At the heart of a twin-wheel module for a 5 t transport robot, this part joins a fixed axle that runs crosswise to two lengthwise pins on which the module tilts by ±3° sideways; the two axes cross at its centre, and in the worst stop 30 kN passes from one to the other. The axle is 45.05 mm at its seat and is pressed in; the tilt pins run in flanged bushes of 39 mm outside diameter, 26 mm long with a 2 mm flange, and hang from lugs whose inner faces are 125 mm apart. Two side plates bear on it 35 mm to either side of the centre, each held by four M8 countersunk screws at ±40 mm lengthwise and ±26 mm in height. The annual quantity is 160.

Two interfaces fix most of the block. The side plates make it 70 mm wide. Between the lugs, two bush flanges of 2 mm and 0.5 mm of play at each end leave a length of 120 mm. The height of 80 mm is free; it leaves about 20 mm of steel above and below the bushes.

C45 bright flat bar comes in that section, so the block is sawn a little over length, then faced at both ends to 120 mm, bored and tapped from four sides on the mill. The ends are not left as sawn, because the bush flanges seat on them and take the thrust of driving and braking. A welded or cast block would need the same bores and save nothing at this quantity.

The axle bore runs straight through. The bush bores stop 27 mm deep, which leaves 10.5 mm of solid metal between them and the axle. Run right through, the M8 holes would leave only 26 - 4 - 19.5 = 2.5 mm of wall beside the bush bores, so their threads are blind, 16 mm deep.

All bores have a lead-in for pressing. The block is tumbled and blackened, which does not change the fits.

The part in CadQuery (millimetres):

```python
"""Axle block."""

import cadquery as cq

BLOCK, BLOCK_SCREWS = (120, 70, 80), (40, 26)
TILT_BUSH = (39, 26, 47, 2)
TILT_BORE_DEEP = 27
AXLE_SEAT = 45
PITCH = {3: 0.5, 4: 0.7, 5: 0.8, 6: 1, 8: 1.25, 10: 1.5, 12: 1.75}
CORE = {3: 2.5, 4: 3.3, 5: 4.2, 6: 5, 8: 6.8, 10: 8.5, 12: 10.2}
LEAD_IN = 0.5


def tapped(points, m, depth):
    """Blind thread; the core hole goes three pitches further."""
    return points.cboreHole(CORE[m], m, depth, depth + 3 * PITCH[m])


BLOCK_THREAD = 16

block = cq.Workplane("XY").box(*BLOCK)
block = block.faces(">Y").workplane(centerOption="CenterOfBoundBox").hole(AXLE_SEAT)
for end in ("<X", ">X"):
    block = (
        block.faces(end)
        .workplane(centerOption="CenterOfBoundBox")
        .hole(TILT_BUSH[0], TILT_BORE_DEEP)
    )
block = block.faces("<X or >X or <Y or >Y").edges("%CIRCLE").chamfer(LEAD_IN)
for cheek in ("<Y", ">Y"):
    screws = (
        block.faces(cheek)
        .workplane(centerOption="CenterOfBoundBox")
        .rarray(2 * BLOCK_SCREWS[0], 2 * BLOCK_SCREWS[1], 2, 2)
    )
    block = tapped(screws, 8, BLOCK_THREAD)

result = block
```
